This upright carries the hand lever of a bench boring machine and encloses its slide. Heights are from the steel deck it stands on, forward distances from the front face of the top cap's rear lip, and side distances from the mid-plane. The cap's underside is at 267, and its two M8 screws enter at 244 high, 55 to each side. Guide rods stand 38 forward, 42 to each side; their bearing blocks reach 67 sideways and back to 18.5 forward. A 150 wide carriage slides with its back 57 forward. The lever turns on M8 screws 25 forward and 256 high, against faces 81 to each side. Links lie 76 to 81 sideways, reaching back to 57 forward and down to 134 high. Each pivot sees 570 N; the user pulls down with 250 N, 380 forward. An M4 earth screw is needed behind. Yearly need: 1,000.

A channel open to the front surrounds the slide and gives the lever a wall on each side. I fold it from 3 mm S235, 162 mm wide and 58 mm deep. The inside is 156 mm, so the carriage has 3 mm on each side.

The pull bends the foot by about 92 N m. The channel's section modulus is about 5,500 mm³, which gives 17 MPa.

Above 134 mm the side walls step back to 51 mm forward, since the links would otherwise strike them by 1 mm. The rear wall ends 5 mm below the side walls to leave room for the cap's bend.

The holes for the M8 screws are 9 mm, with weld nuts behind them, because 3 mm of sheet is too thin for a good M8 thread. The column is laser cut, folded, welded to the deck and then powder coated. The earth hole is tapped M4. Its thread and a 12 mm circle round it on the rear face are masked from the powder, since the earth tag must lie on bare steel.

The part in OpenSCAD (millimetres):

```openscad
// Column. The deck is at Z = 40, the front face of the cap's lip at X = 167, and forward is -X.

$fn = 96;

SHEET = 3;
BEND_R = 3;
PLATE = 5;
BEND = BEND_R + SHEET;
CLEAR_8 = 9;
BASE_H = 40;
COLUMN_FRONT = 109;
COLUMN_REAR = 167;
COLUMN_W = 162;
COLUMN_TOP = 312;
NOTCH_X = 116;
NOTCH_Z = 174;
NOTCH_R = 3;
CAP_Z = COLUMN_TOP - PLATE;
WALL_TOP = CAP_Z - PLATE;  // the rear wall ends under the cap's bend
CAP_SCREWS = [[-55, 284], [55, 284]];
COLUMN_EARTH = [30, 255];
PIVOT_X = 142;
PIVOT_Z = 296;

half = COLUMN_W / 2;
root = COLUMN_REAR - BEND;
inner = COLUMN_REAR - SHEET;
eps = 1;

function arc(centre, r, from, to, steps = 24) =
    [for (i = [0 : steps])
        let (a = from + (to - from) * i / steps)
        centre + r * [cos(a), sin(a)]];

// Plan outline with its rear corners rounded about the bend centres
module outline(r, front) {
    hull() {
        for (y = [BEND - half, half - BEND])
            translate([root, y]) circle(r = r);
        translate([front, BEND - half - r])
            square([root - front, 2 * (half - BEND + r)]);
    }
}

// The bent channel: two side walls and the rear wall
module channel() {
    translate([0, 0, BASE_H])
        linear_extrude(height = CAP_Z - BASE_H)
            difference() {
                outline(BEND, COLUMN_FRONT);
                outline(BEND_R, COLUMN_FRONT - eps);
            }
}

// The rear wall and its bends stop below the side walls
module rear_gap() {
    translate([root, -COLUMN_W, WALL_TOP])
        cube([2 * BEND, 2 * COLUMN_W, 2 * PLATE]);
}

// The side walls step back above the notch
module notch() {
    rotate([90, 0, 0])
        linear_extrude(height = 2 * COLUMN_W, center = true)
            polygon(concat(
                [[COLUMN_FRONT - eps, NOTCH_Z - NOTCH_R]],
                arc([COLUMN_FRONT + NOTCH_R, NOTCH_Z - NOTCH_R], NOTCH_R, 180, 90),
                arc([NOTCH_X - NOTCH_R, NOTCH_Z + NOTCH_R], NOTCH_R, 270, 360),
                [[NOTCH_X, COLUMN_TOP], [COLUMN_FRONT - eps, COLUMN_TOP]]
            ));
}

// Pivot holes through both side walls
module pivot() {
    translate([PIVOT_X, 0, PIVOT_Z])
        rotate([90, 0, 0])
            cylinder(d = CLEAR_8, h = 2 * COLUMN_W, center = true);
}

module rear_hole(p, d) {
    translate([inner - eps, p[0], p[1]])
        rotate([0, 90, 0])
            cylinder(d = d, h = SHEET + 2 * eps);
}

difference() {
    channel();
    rear_gap();
    notch();
    pivot();

    // Cap screws and earth screw in the rear wall
    for (p = CAP_SCREWS) rear_hole(p, CLEAR_8);
    rear_hole(COLUMN_EARTH, 4);
}
```
